Between the ceramic tube and the steel cap at each end of a vacuum interrupter sits a part that seals the joint, centres the cap and screens the tube's metallised edge from 75 kV. Datum is the ceramic's end face. The ceramic has a braze face from 53 to 61 mm across, a 52 mm bore for the first 3 mm, then 51.4 mm. The cap stands on the part's outer side with a 1 mm edge, 55.5 mm across inside. All is brazed at 820 C, and the steel shrinks about 0.5 mm more than the ceramic on cooling. A 41.5 mm cup must pass through the middle during assembly. A floating shield starts 22 mm inside the tube; stay 8 mm away from it. Each bottle takes two, so 40,000 a year.

The joint needs something that yields, so this is 0.5 mm oxygen-free copper. The 61 mm flange lies on the outer 2.6 mm of the ceramic's braze face and gives way as the steel shrinks.

A 51.4 mm band sits in the 52 mm bore. Copper outgrows ceramic by about 0.5 mm there, so 0.6 mm of play closes to 0.1 mm without cracking the tube. On the other side a bead, 54.8 mm across and 1.5 mm high, centres the cap with 0.7 mm of play.

Inside, a 49 mm skirt reaches about 12 mm into the tube and covers the metallised edge. Its end is rolled back toward the cap, which hides the cut edge and leaves nearly 10 mm to the floating shield. The 42 mm hole passes the cup with 0.25 mm a side.

At this volume it is drawn in a press with one anneal. The floor is drawn back, the bead restruck, and the hole pierced after that, so that drawing cannot distort it.

The part in CadQuery (millimetres):

```python
"""End shield. Screens the edge of the metallising and centres the cap on the ceramic; its soft flange eases their joint."""

import math

import cadquery as cq

LAND_D = 52
END_FLANGE_D, END_T = 61, 0.5
HOT_PLAY = 0.6  # room for the copper band, which outgrows its ceramic land in the furnace
END_BAND_D, END_BAND_L = LAND_D - HOT_PLAY, 2
PILOT_D, PILOT_H, PILOT_R = 54.8, 1.5, 0.7  # bead that centres the cap
END_SKIRT_D, END_SKIRT_Z, END_L = 49, 3.5, 12
END_ROLL, END_BEND_R, END_RETURN, END_HOLE = 2.5, 1.2, 3, 42  # the rim is rolled back toward the cap
SKIRT_R, BAND_R, BEAD_R = ((d - END_T) / 2 for d in (END_SKIRT_D, END_BAND_D, PILOT_D))
RETURN_R = SKIRT_R - END_ROLL
END_LINE = [(END_HOLE / 2, END_RETURN - END_L), (RETURN_R, END_RETURN - END_L), (RETURN_R, -END_L), (SKIRT_R, -END_L),
            (SKIRT_R, -END_SKIRT_Z), (BAND_R, -END_BAND_L), (BAND_R, END_T / 2 + PILOT_H),
            (BEAD_R, END_T / 2 + PILOT_H), (BEAD_R, END_T / 2), (END_FLANGE_D / 2, END_T / 2)]
END_RADII = [PILOT_R] + [END_BEND_R] * 4 + [PILOT_R] * 3


def sheet_side(offset):
    """Points of one face of the sheet: its start, three points for each bend, its end."""
    points = [cq.Vector(x, z, 0) for x, z in END_LINE]
    ways = [(b - a).normalized() for a, b in zip(points, points[1:])]
    normals = [cq.Vector(-w.y, w.x, 0) for w in ways]
    side = [points[0] + normals[0] * offset]
    for i, radius in enumerate(END_RADII):
        u, v, m, n = ways[i], ways[i + 1], normals[i], normals[i + 1]
        turn = math.atan2(u.cross(v).z, u.dot(v))
        bend = math.copysign(radius, turn)
        centre = points[i + 1] - u * (radius * math.tan(abs(turn) / 2)) + m * bend
        side += [centre + k * (offset - bend) for k in (m, (m + n).normalized(), n)]
    side.append(points[-1] + normals[-1] * offset)
    return [(p.x, p.y) for p in side]


def draw_side(profile, side):
    """Draw the lines and bends of one face of the sheet, from its first point."""
    for i in range(1, len(side) - 1, 3):
        profile = profile.lineTo(*side[i]).threePointArc(side[i + 1], side[i + 2])
    return profile.lineTo(*side[-1])


upper = sheet_side(END_T / 2)
lower = sheet_side(-END_T / 2)[::-1]

profile = draw_side(cq.Workplane("XZ").moveTo(*upper[0]), upper)
profile = draw_side(profile.lineTo(*lower[0]), lower).close()

result = profile.revolve(360, (0, 0, 0), (0, 1, 0))
```
